The last link inside a 1000 W matching box takes 32 A rms at 13.56 MHz from a vacuum capacitor to the output stud, at up to 3.5 kV peak to earth. The capacitor's flat end, 55 mm in diameter, has a central M6 thread; the stud's parallel end face, 16 mm square and also tapped M6, looks back toward it from 11.5 mm farther out, with its axis 8 mm to the side and 23 mm higher. Each of the 300 studs a year sits in plastic with 0.2 mm of play and shifts when the customer tightens a lead on it, and that must not strain the capacitor's ceramic.

The faces are 24.35 mm apart across and 11.5 mm apart in depth, and one of them moves. A cranked strap bridges both distances and bends. It is laser cut from 1 mm copper, folded twice and plated with 10 µm of silver.

- **Thickness:** at 1 mm, the legs and the riser between them flex along the stud's axis and along the line between the screws. A thick bar would pass the movement on to the ceramic.
- **Width:** 24 mm. At this frequency only the surface conducts, and spread evenly over it the current loses about 0.7 W, so a thin strap stays cool.
- **Riser:** about midway between the holes, so a 12 mm washer lies flat at each end.
- **Bends:** 1 mm inside radius, equal to the thickness.
- **Ends:** fully round, since sharp corners concentrate the field at 3.5 kV.

The part in CadQuery (millimetres):

```python
"""Output strap. A cranked strap that gives, so that the stud doesn't strain the capacitor.

The origin is the centre of the capacitor's flat end; z points out toward the stud, and x runs across from the capacitor's axis to the stud's.
The constants ending in _X are places along the box instead, counted against z; TUNE and OUTPUT place the two axes in the box, sideways and up.
"""

import math
import cadquery as cq

LENGTH = 328
T = 1.5
END = LENGTH / 2
DIVIDER_X = 35  # far face of the sheet wall that carries the capacitor on posts
CLEAR = {3: 3.4, 4: 4.5, 6: 6.5}
TUNE = (58, 44)
CAP_L = 115
POST_L = 50
PLATE_T = 3
CAP_X = DIVIDER_X - T - POST_L - PLATE_T  # the capacitor's other end, toward that wall
FIXED_X = CAP_X - CAP_L  # the capacitor's flat end, which takes the strap
STRAP_T = 1
STRAP_W = 24
STRAP_JOG = 13
OUTPUT = (66, 67)
SPIGOT = 18
STRAP_X = SPIGOT - END
STRAP_SPAN = math.dist(TUNE, OUTPUT)

rise = FIXED_X - STRAP_X
strap = (
    cq.Workplane("XZ")
    .polyline([(-STRAP_W, 0), (STRAP_JOG, 0), (STRAP_JOG, rise - STRAP_T), (STRAP_SPAN + STRAP_W, rise - STRAP_T), (STRAP_SPAN + STRAP_W, rise),
               (STRAP_JOG - STRAP_T, rise), (STRAP_JOG - STRAP_T, STRAP_T), (-STRAP_W, STRAP_T)])
    .close()
    .extrude(STRAP_W, both=True)
)
for (x, z), r in (((STRAP_JOG, 0), 2), ((STRAP_JOG - STRAP_T, rise), 2), ((STRAP_JOG, rise - STRAP_T), 1), ((STRAP_JOG - STRAP_T, STRAP_T), 1)):
    strap = strap.edges(cq.selectors.NearestToPointSelector((x, 0, z))).fillet(r * STRAP_T)

outline = cq.Workplane("XY").center(STRAP_SPAN / 2, 0).slot2D(STRAP_SPAN + STRAP_W, STRAP_W).extrude(rise)
strap = (
    strap.intersect(outline)
    .faces(">Z")
    .workplane(origin=(0, 0, 0))
    .pushPoints([(0, 0), (STRAP_SPAN, 0)])
    .hole(CLEAR[6])
)

result = strap
```
